Right side wall of a delivery robot's frame, 400 a year, splashed. Datum: floor at the robot's centre; x outward, y rearward, z up. Outer face: x 215. Behind y 75 is an open bottle bay, 290 wide.

It stands on a flange at z 128: M6 at x 192, y −340, −75, 120, and at x 184 and 200, y ±221, ±259.

Fixings (y/z):
- M6, suspension guides: ±44/273, 470
- M5, bulkhead: 73/170, 273, 470, 610
- M5, deck: −300, −60/346
- M5, roof ties: −280, 0, 305, each ±16/680
- M5, cover brackets: ±352/227, 245
- M4, front panel: −364/462, 549
- M4, camera: ±41/565
- M4, hatch hinges: −345/149, 175, 272, 298; their 20 mm necks pass the front edge

A 48 mm leg moves through at y 0, below z 263. Openings: 12 mm plug −122/240, motor cable 0/552, 57 mm air hole −130/500 opposite the fan on the left wall, 12 mm lamp facing the bay at x 154, 352/550.

The guides push sideways with 550 N (lower) and 310 N (upper).

Nearly everything in the frame meets this wall, so it is one sheet whose holes are all cut in one laser pass: 2.28 mm aluminium 5052, folded and powder coated.

A foot 39 mm wide is folded inward at the bottom for the M6 screws. The rear edge stands beside an open bay with nothing to hold it, so it is folded twice into a post 61 mm wide and 43 mm deep, which also carries the lamp. The post ends at z 640; the wall itself runs up to 690 for the roof ties.

The leg passes a notch 64 mm wide, 8 mm clear on each side. The guides' side force would bend flat sheet, but the bulkhead's screws sit at the same two heights, 29 mm behind the nearest guide screws, and one deck screw sits ahead of the guides at y −60, z 346. The force acts between them, at y 0, and they share it. But the deck screw is 73 mm above the lower guide's screws and 124 mm below the upper's, so ahead of the guides the sheet still has to carry bending.

The cover brackets' holes are sized for clinch nuts, since the post hides the inner side of the rear pair. Two slots in the front edge let the hinge necks through. Two windows, 250 by 95 mm and 38 by 160 mm, lighten the sheet where nothing is fixed.

The part in build123d (millimetres):

```python
"""Right wall. Here x points to the robot's left, so the finished wall's outer face lies at x -215."""

from build123d import *

SHEET, SHEET_R = 2.28, 2.5  # aluminium sheet and its inside bend radius
CLEAR = {3: 3.4, 4: 4.5, 5: 5.5, 6: 6.6, 8: 9}
CLINCH = {3: (4.2, 6.3, 1.5), 4: (5.4, 7.9, 2), 5: (6.4, 8.7, 2), 6: (8.7, 11, 4)}  # self-clinching nuts: shank, body, height
EYE_Z = 580
HANGER_Y = 352
HANGER_Z = 262
SHELF_BOLTS = [HANGER_Z - 17, HANGER_Z - 35]
DECK_RAIL_Z = 128
LEG_NOTCH_W = 64
WALL_X, WALL_TOP, WALL_FRONT, FOOT_X = 215, 690, -378, 176
POST_X, POST_Y, POST_DEPTH, POST_TOP = 154, 373, 43, 640
WALL_IN = WALL_X - SHEET
FOOT_BOLTS = [(192, y) for y in (-340, -75, 120)]
BULKHEAD_Y = 58
DECK_Z = 362
DECK_Y = -180
DECK_BOLTS = [(DECK_Y + y, DECK_Z - 16) for y in (-120, 120)]
TIE_Z = 697
TIE_Y = (-280, 0)
REAR_TIE_Y = 305
TIE_BOLTS = [(y, TIE_Z - 17) for y in (-16, 16)]
FAN_AT, FAN_SIZE, FAN_HOLES = (-130, 500), 60, 50
SHELL_PLUG, TOWER_PORT, TOWER_SLOT = (-122, 240), (0, 552), (24, 90)
CORNER_Y = 240
BLOCK_BOLTS = [(x, y) for x in (184, 200) for y in (-19, 19)]
TRAVEL = 30
SEAT_UP = 15
HEAD_Z = 208
HEAD_T = 22
GUIDE_T = 20
GUIDE_BOLT = 44
BUFFER_T = 3
COLLAR_T = 13
SPRING_FITTED = 96
LOWER_GUIDE_Z = HEAD_Z + HEAD_T + TRAVEL + BUFFER_T
COLLAR_Z = LOWER_GUIDE_Z + GUIDE_T + BUFFER_T + TRAVEL
SEAT_Z = COLLAR_Z + COLLAR_T + SPRING_FITTED
UPPER_GUIDE_Z = SEAT_Z + GUIDE_T + SEAT_UP
BULKHEAD_BOLTS = [(BULKHEAD_Y + 15, z) for z in (170, LOWER_GUIDE_Z + GUIDE_T / 2, UPPER_GUIDE_Z + GUIDE_T / 2, 610)]
RECESS_BOLTS = [(-364, z) for z in (462, 549)]
EYE_BOLTS = [(x, -15) for x in (-41, 41)]
REAR_LAMP = (352, 550)
HATCH_Y = -383
HATCH_BACK = HATCH_Y + SHEET
HINGE_AT = (-220, -376)
HINGE_Z = (162, 285)
HINGE_NECK = 20
HINGE_WALL_BOLTS = [(-345, z) for z in (-13, 13)]
LOCK_AT = (167, 161)
KEEPER = 19.05
KEEPER_BOLTS = [(HATCH_BACK + KEEPER / 2, LOCK_AT[1] + z) for z in (-10, 10)]
X, Y, Z = Vector(1, 0, 0), Vector(0, 1, 0), Vector(0, 0, 1)
BASE = (Align.CENTER, Align.CENTER, Align.MIN)
CUT, KEEP = Mode.SUBTRACT, Mode.INTERSECT
SIDES = (1, -1)


def facing(at, way, across=None):
    """A place whose z axis points along way."""
    return Plane(at, x_dir=across, z_dir=way).location


def square(pitch):
    return [(a * pitch / 2, b * pitch / 2) for a in SIDES for b in SIDES]


def outline(*corners):
    """A closed sketch through corners (u, v) or (u, v, radius)."""
    turn = sum(a[0] * b[1] - a[1] * b[0] for a, b in zip(corners, corners[1:] + corners[:1]))
    with BuildSketch(mode=Mode.PRIVATE) as sketch:
        Polygon(*[c[:2] for c in corners][::1 if turn > 0 else -1], align=None)
        for u, v, r in (c for c in corners if len(c) > 2):
            fillet(sketch.vertices().sort_by_distance((u, v, 0))[0], r)
    return sketch.sketch


def oblong(u0, u1, v0, v1, r=0):
    return outline(*[(*c, r) if r else c for c in ((u0, v0), (u1, v0), (u1, v1), (u0, v1))])


def pill(w, h, at=(0, 0)):
    with BuildSketch(mode=Mode.PRIVATE) as sketch:
        with Locations(at):
            SlotOverall(max(w, h), min(w, h), rotation=0 if w > h else 90)
    return sketch.sketch


def folded(points, t=SHEET, r=SHEET_R):
    """The section of bent sheet: the points run along one face, the metal lies to their left, and bends have the inside radius r."""
    p = [Vector(*q) for q in points]
    left = [Z.cross((b - a).normalized()) for a, b in zip(p, p[1:])]
    near, far = [], []
    for k, q in enumerate(p):
        a, b = left[max(k - 1, 0)], left[min(k, len(left) - 1)]
        across = q + (a + b) * (t / (1 + a.dot(b)))
        radii = ((), ()) if k in (0, len(left)) else ((r + t,), (r,)) if a.cross(b).Z > 0 else ((r,), (r + t,))
        near.append((q.X, q.Y, *radii[0]))
        far.append((across.X, across.Y, *radii[1]))
    return outline(*near, *far[::-1])


def prism(sketch, axis, start, end, mode=Mode.ADD):
    """Extrudes a sketch from start to end: drawn in (y, z) along X, in (x, z) along Y, in (x, y) along Z."""
    plane = Plane.YZ if axis == X else Plane.XZ if axis == Y else Plane.XY
    extrude(Pos(axis * start) * (plane * sketch), amount=end - start, dir=axis, mode=mode)


def pegs(d, spots, way, length, mode=Mode.ADD):
    with Locations(*[facing(p, way) for p in spots]):
        Cylinder(d / 2, length, align=BASE, mode=mode)


def drill(d, spots, way, depth, lead_in=0):
    pegs(d, spots, way, depth, CUT)
    if lead_in:
        with Locations(*[facing(p, way) for p in spots]):
            Cone(d / 2 + lead_in, d / 2, lead_in, align=BASE, mode=CUT)


def side_wall(side):
    """The wall of the bay with its foot flange and its folded rear post, built as the left one."""
    foot_end, bend = POST_Y - POST_DEPTH - 8, DECK_RAIL_Z + SHEET + SHEET_R
    through = lambda d, spots: drill(d, [(WALL_IN, y, z) for y, z in spots], X, SHEET)
    with BuildPart(mode=Mode.PRIVATE) as wall:
        prism(folded([(WALL_X, WALL_FRONT), (WALL_X, POST_Y), (POST_X, POST_Y), (POST_X, POST_Y - POST_DEPTH)]), Z, DECK_RAIL_Z + 0.5, WALL_TOP)
        prism(outline((WALL_FRONT, bend), (foot_end, bend), (foot_end, bend + 4), (foot_end + 4, bend + 4), (foot_end + 4, DECK_RAIL_Z), (POST_Y, DECK_RAIL_Z),
                      (POST_Y, POST_TOP), (POST_Y - 9, POST_TOP), (POST_Y - 9, WALL_TOP, 40), (WALL_FRONT + 8, WALL_TOP, 40), (WALL_FRONT, 250)), X, 0, WALL_X, KEEP)
        prism(oblong(0, WALL_IN, 0, POST_Y), Z, POST_TOP, WALL_TOP, CUT)
        prism(folded([(FOOT_X, DECK_RAIL_Z), (WALL_X, DECK_RAIL_Z), (WALL_X, bend + 2)]), Y, WALL_FRONT, foot_end)
        prism(oblong(-LEG_NOTCH_W / 2, LEG_NOTCH_W / 2, 0, LOWER_GUIDE_Z, 6), X, 0, WALL_X, CUT)
        for window in (oblong(96, 134, 240, 400, 6), oblong(-320, -70, 560, 655, 20), pill(*TOWER_SLOT, TOWER_PORT)):
            prism(window, X, WALL_IN, WALL_X, CUT)
        through(FAN_SIZE - 3, [FAN_AT])
        through(12.2, [SHELL_PLUG])
        through(CLEAR[6], [(s * GUIDE_BOLT, z + GUIDE_T / 2) for s in SIDES for z in (LOWER_GUIDE_Z, UPPER_GUIDE_Z)])
        through(CLEAR[5], BULKHEAD_BOLTS + DECK_BOLTS + [(at + y, z) for at in (*TIE_Y, REAR_TIE_Y) for y, z in TIE_BOLTS])
        through(CLINCH[5][0], [(e * HANGER_Y, z) for e in SIDES for z in SHELF_BOLTS])
        through(CLEAR[4], RECESS_BOLTS + [(y, EYE_Z + z) for y, z in EYE_BOLTS])
        if side > 0:
            through(CLEAR[4], KEEPER_BOLTS + [(FAN_AT[0] + y, FAN_AT[1] + z) for y, z in square(FAN_HOLES)])
        else:
            through(CLEAR[4], [(y, at + z) for at in HINGE_Z for y, z in HINGE_WALL_BOLTS])
            for at in HINGE_Z:
                prism(oblong(WALL_FRONT - 5, HINGE_AT[1] + 19, at - HINGE_NECK / 2 - 1, at + HINGE_NECK / 2 + 1, 2), X, WALL_IN, WALL_X, CUT)
        drill(12.2, [(POST_X, *REAR_LAMP)], X, SHEET)  # for the lamp on the right, and the brake release on the left
        drill(CLEAR[6], [(x, y, DECK_RAIL_Z) for x, y in FOOT_BOLTS + [(x, e * CORNER_Y + y) for e in SIDES for x, y in BLOCK_BOLTS]], Z, SHEET)
    return wall.part


with BuildPart() as wall:
    add(mirror(side_wall(-1), Plane.YZ, mode=Mode.PRIVATE))

result = wall.part
```
